- Keeps a rover's wheel hub in its drum while the hub twists a few degrees on a rubber coupling, and keeps sand out of the gap. Eight a year.
- Datum: the drum's open face, outward, mm.
- Drum: 74 outside, five M2.5 threads on a 69 circle.
- Hub: a lip 64 across lies between two thrust washers, 0.5 to 2.0, the outer washer ending at 2.5. Beyond it the hub is 60 across.
- The hub carries an O-ring of 1 mm cord, in a groove of 58.7 root from 2.9 to 4.2. It seals against this part.
- The hub wants 0.1 end play.
- Outward pull up to 140 N.

Everything this ring does happens on diameters that must share one axis, so it is turned from 6061 bar. The five 2.7 mm holes are then drilled in a jig.

Inside it is stepped. The deep step is 64.2 mm across and 2.6 mm deep: it clears the hub's lip and leaves the 0.1 mm play over the outer washer. The inward lip above it is 1.9 mm thick and bored to 60.4 mm. It holds the washer and covers the whole width of the O-ring's groove. The gap there is (60.4 − 58.7) / 2 = 0.85 mm, so a 1 mm cord is squeezed by 15%: enough against sand, with little drag on the twist.

The pull of 140 N is 28 N a screw, so M2.5 is ample. Total height is 4.5 mm, and the outside follows the drum at 74 mm. Black anodising protects it.

The part in build123d (millimetres):

```python
"""Hub ring. The drum's open face, the brief's datum, is at z = 44 here; z points outward."""

from build123d import *

EDGE = 0.3  # lead-in on turned corners
LEGS = 5
DRUM_D = 74
DRUM_FACE = 44
DRUM_PCD = 69
HUB_D = 60
HUB_LIP_D = 64
RING_H = 4.5
THRUST_T = 0.5
HUB_LIP_T = 1.5
HUB_PLAY = 0.1
HUB_BACK = DRUM_FACE + THRUST_T
HUB_LIP_Z = HUB_BACK + HUB_LIP_T
HUB_RING = [(HUB_LIP_D + 0.2, DRUM_FACE), (DRUM_D, DRUM_FACE), (DRUM_D, DRUM_FACE + RING_H), (HUB_D + 0.4, DRUM_FACE + RING_H), (HUB_D + 0.4, HUB_LIP_Z + THRUST_T + HUB_PLAY),
            (HUB_LIP_D + 0.2, HUB_LIP_Z + THRUST_T + HUB_PLAY)]
DOWN = (Align.CENTER, Align.CENTER, Align.MAX)


def ring_of(pcd, count, z, start=0, out=1):
    return [Rot(0, 0, start + k * 360 / count) * Pos(pcd / 2, 0, z) * Rot(0 if out > 0 else 180, 0, 0) for k in range(count)]


def bore(places, d, depth):
    with Locations(*places):
        Cylinder(d / 2, depth, align=DOWN, mode=Mode.SUBTRACT)


def broken(profile):
    """The half section as (radius, z), its square outside corners chamfered."""
    points, out = [Vector(p[0] / 2, p[1]) for p in profile], []
    for k, p in enumerate(points):
        back, on = (points[k - 1] - p).normalized(), (points[(k + 1) % len(points)] - p).normalized()
        size = profile[k][2] if len(profile[k]) > 2 else EDGE
        square = p.X > 0 and abs(back.dot(on)) < 1e-6 and on.cross(back).Z > 0
        out += [p + back * size, p + on * size] if square and size else [p]
    return [(p.X, p.Y) for p in out]


def half_section(profile):
    with BuildSketch(Plane.XZ) as section:
        Polygon(*broken(profile), align=None)
        for d, z, _, radius in (corner for corner in profile if len(corner) == 4):
            fillet(section.vertices().sort_by_distance((d / 2, z, 0))[0], radius)
    return section.sketch


with BuildPart() as ring:
    revolve(half_section(HUB_RING), Axis.Z)
    bore(ring_of(DRUM_PCD, LEGS, DRUM_FACE + RING_H, 180 / LEGS), 2.7, RING_H)

result = ring.part
```
